- Carries the GPS at the top of a quadcopter, and ties the tips of four upright fins together.
- Datum: the craft's vertical axis. The fins are 3 mm thick and stand along radii at 45°, 135°, 225° and 315°, their mid-planes 8 mm clockwise of the radius.
- Each fin has a slot 1.7 mm high, open toward the axis. Along the radius it runs from 25 to 33.5 mm at 45° and 225°, and from 22 to 30.5 mm at the other two.
- A cable tie, 1.8 × 0.8 mm, laces each fin at 28.5 mm (45°, 225°) or 25.5 mm.
- The GPS board, 32 × 19.5 mm, sticks on by a 20 × 16 mm pad and weighs about 10 g.
- Students tie on other small sensors with the same ties.
- 1,000 a year, for dry weather.

Two fins reach in less far than the other two, and a hexagon suits that. Turned so that corners point to 30° and 210°, it meets the first pair with its corners and the second with its flats. At 59 mm across flats it enters all four slots and stays clear of their rounded floors.

Bare 1.6 mm FR4 board, drilled and routed, slides into the 1.7 mm slots if it measures no more than 1.65 mm. Such board is commonly sold to ±10%, so up to 1.76 mm, which won't enter: gauge each sheet before it is cut, and set thicker ones aside. Beside each fin are two 2.2 mm holes, 3.8 mm apart, so the tie passes down one face of the fin and up the other.

The load is about 1 N at 10 g, so the middle can be open. Six rings of six slots, 1.5 mm wide, leave 1.8 mm ribs between rings and a 7.25 mm rim for the tie holes. Even the shortest, 3.3 mm long, passes a tie. Eight further 2.6 mm holes lie round the rim.

CAD program (build123d, mm):

```python
"""Dome platform."""

import math
from build123d import *

ARM_ANGLES = (45, 135, 225, 315)
ARM_SIDE = 13
PLATE = 1.6  # bare glass-epoxy board
FIN = 3
FIN_STATIONS = (98.5, 95.5, 98.5, 95.5)  # two fins meet corners of the hexagon, two meet its sides
TIE_AT = -70
TIE = (1.8, 0.8)
TIE_HOLE = 2.2
HEX_APOTHEM, HEX_RIM, HEX_CORNER, HEX_HOLE = 29.5, 5.8, 3, 2.6
WEB_SLOT, WEB_SLOT_RADII, WEB_SPOKE = 1.5, (21.5, 18.2, 14.9, 11.6, 8.3, 5), 2.5


def polar(radius, angle):
    return radius * math.cos(math.radians(angle)), radius * math.sin(math.radians(angle))


def hexagon_blank():
    """The hexagon with the holes of its rim: two tie holes astride each fin, and one hole at each other corner and side."""
    middle = HEX_APOTHEM - HEX_RIM / 2
    with BuildSketch() as blank:
        RegularPolygon(HEX_APOTHEM, 6, major_radius=False, rotation=30)
        fillet(blank.vertices(), HEX_CORNER)
        for angle, station in zip(ARM_ANGLES, FIN_STATIONS):
            with Locations(Rot(0, 0, angle) * Pos(station + TIE_AT, -(ARM_SIDE + FIN) / 2)), GridLocations(0, FIN + TIE[1], 1, 2):
                Circle(TIE_HOLE / 2, mode=Mode.SUBTRACT)
        with Locations(*[polar(middle / math.cos(math.radians(a % 60)), a) for a in range(0, 360, 30) if a % 90 != 30]):
            Circle(HEX_HOLE / 2, mode=Mode.SUBTRACT)
    return blank.sketch


with BuildPart() as platform:
    with BuildSketch():
        add(hexagon_blank())
        for radius in WEB_SLOT_RADII:
            with PolarLocations(radius, 6):
                SlotOverall(2 * radius * math.tan(math.pi / 6) - WEB_SPOKE, WEB_SLOT, rotation=90, mode=Mode.SUBTRACT)
    extrude(amount=PLATE)

result = platform.part
```
